- The submerged lower bearing of an upright steering shaft under a boat; nobody can grease it.
- Datum: the lower end face of the fixed tube that holds it.
- Tube: 50 mm outside, with a seat of 46 mm bore, 41 mm deep, chamfered to 47 mm at the mouth.
- Shaft: stainless, ground to 41.94 mm from 4.5 mm below the datum upward. Below that it is 42.4 mm.
- A 58 mm hub on the shaft has its top face 10.5 mm below the datum; a weld bead up to 50 mm across stands on it.
- Motion: ±160°, up to 90°/s.
- Loads when the boat grounds: 3.7 kN radial, and up to 2 kN upward from the hub.
- Salt water and silt, 0 to 25 °C.
- Needed: four a year.

Water is the only lubricant here, so the bush is acetal, which runs in it without grease and does not corrode. At four a year it is turned from rod, with seat and bore cut in one chucking to keep them concentric.

The outside is 46.09 mm, a light press in the 46 mm seat. Pressing closes the 42.2 mm bore by about as much and leaves 0.17 mm of play on the shaft for warmth and swelling.

The bearing length is 43 mm: 3.7 kN over 43 × 42 mm is 2 MPa.

A flange, 58 mm across and 10 mm thick, lies between tube and hub and takes the upward push. Its tightest contact is the tube's narrow end face, at about 9 MPa. Its underside is hollowed 51 mm wide and 6 mm deep for the weld bead. The hollow also starts the bore above the unground 42.4 mm part of the shaft, which would jam in it.

CAD program (CadQuery, mm):

```python
"""Lower bush. Its flange takes the hub's upward push and is hollowed for the shaft's weld."""

import cadquery as cq

LOWER_BUSH, LOWER_BUSH_FLANGE = (46, 40), (58, 10)     # outside diameter and length
BUSH_BORE, BUSH_PRESS, BEAD_ROOM = 42.2, 0.09, (51, 6)   # pressing in closes the bore by as much; 0.17 of play is left for warmth and water


r, length, (flange_d, t), bore, (room, deep) = (LOWER_BUSH[0] + BUSH_PRESS) / 2, LOWER_BUSH[1], LOWER_BUSH_FLANGE, BUSH_BORE / 2, BEAD_ROOM
bush = (
    cq.Workplane("XZ")
    .polyline([(room / 2, -t), (flange_d / 2, -t), (flange_d / 2, 0), (r, 0), (r, length - 1.5), (r - 0.5, length), (bore, length), (bore, deep - t + 1),
               (bore + 1, deep - t), (room / 2, deep - t)])
    .close()
    .revolve(360, (0, 0, 0), (0, 1, 0))
)

result = bush
```
